Design the rod on which a robot's wheel carrier slides; two guide each wheel, and we need 80 a year. Heights are from the carrier's spring seat.

Below the seat is a 12 mm reamed hole, 20 mm deep and open at the bottom, in which the rod must be clamped by an M8 screw and washer from below. Above, the rod runs in two PTFE-lined bushes of 16 mm bore, 110 to 125 and 152 to 167 up when the robot stands. The wheel moves 22 mm up and 8 mm down from there. The downward stop is a 24 mm washer on the rod's top, held by another M8 screw, that meets the bush holder's end at 167.

At full bump the rod carries 24 Nm of bending. It works near a wet greenhouse floor.

PTFE-lined bushes want a hard, smooth shaft, and the floor is wet. So the rod is hardened shaft steel, with its ends turned and tapped, then ground to 15.95 mm and hard chromed 12 µm thick. That brings it to 15.97 mm, a running fit in the bushes.

The running length is 175 mm: 167 to the stop face plus 8 mm of downward travel. Below it a spigot of 11.96 mm enters the carrier. It is 19.5 mm long in a 20 mm hole, so the washer bears on the carrier and pulls the rod's shoulder down tight.

The shoulder is the weak section, because the drilling for the M8 thread reaches just past it. With a 6.75 mm bore its section modulus is about 151 mm³, and 24 Nm gives 159 N/mm², which shaft steel bears.

Both ends have M8 threads 17 mm deep. The top edge has a 0.8 mm chamfer.

CAD program (OpenSCAD, mm):

```openscad
/*
Guide rod. It stands upright with the spigot's lower end on z = 0, so the carrier's spring seat lies at z = 19.5.

ROD_Z, CARRIER_Z, SPRING_Z, YOKE_Z and YOKE_TOP are heights above the floor.
*/

$fn = 96;

ROD_SPIGOT = 12;
ROD_Z = 50.5;
ROD_GROUND = 15.95;
DROOP = 8;
CARRIER_Z = 50;
CARRIER_FOOT = 20;
SPRING_Z = CARRIER_Z + CARRIER_FOOT;
YOKE_Z = 225;
YOKE_T = 12;
YOKE_TOP = YOKE_Z + YOKE_T;
ROD_L = YOKE_TOP + DROOP - ROD_Z;
PITCH = 1.25;
eps = 0.01;


// A blind tapped hole going up from z = 0; m is the thread's major diameter.
module tapped(m, thread) {
    translate([0, 0, -eps]) {
        cylinder(d = m, h = thread + eps);
        cylinder(d = m - PITCH, h = thread + 3 * PITCH + eps);
    }
}


// The half section (radius, z) of the rod.
module rod_profile(d = ROD_GROUND) {
    spigot = ROD_SPIGOT / 2 - 0.02;
    shoulder = SPRING_Z - ROD_Z;
    polygon([
        [0, 0],
        [spigot - 0.5, 0], [spigot, 0.5],
        [spigot, shoulder],
        [d / 2 - 0.4, shoulder], [d / 2, shoulder + 0.4],
        [d / 2, ROD_L - 0.8], [d / 2 - 0.8, ROD_L],
        [0, ROD_L]
    ]);
}


module rod_holes() {
    tapped(8, 17);
    translate([0, 0, ROD_L]) mirror([0, 0, 1]) tapped(8, 17);
}


difference() {
    rotate_extrude() rod_profile();
    rod_holes();
}
```
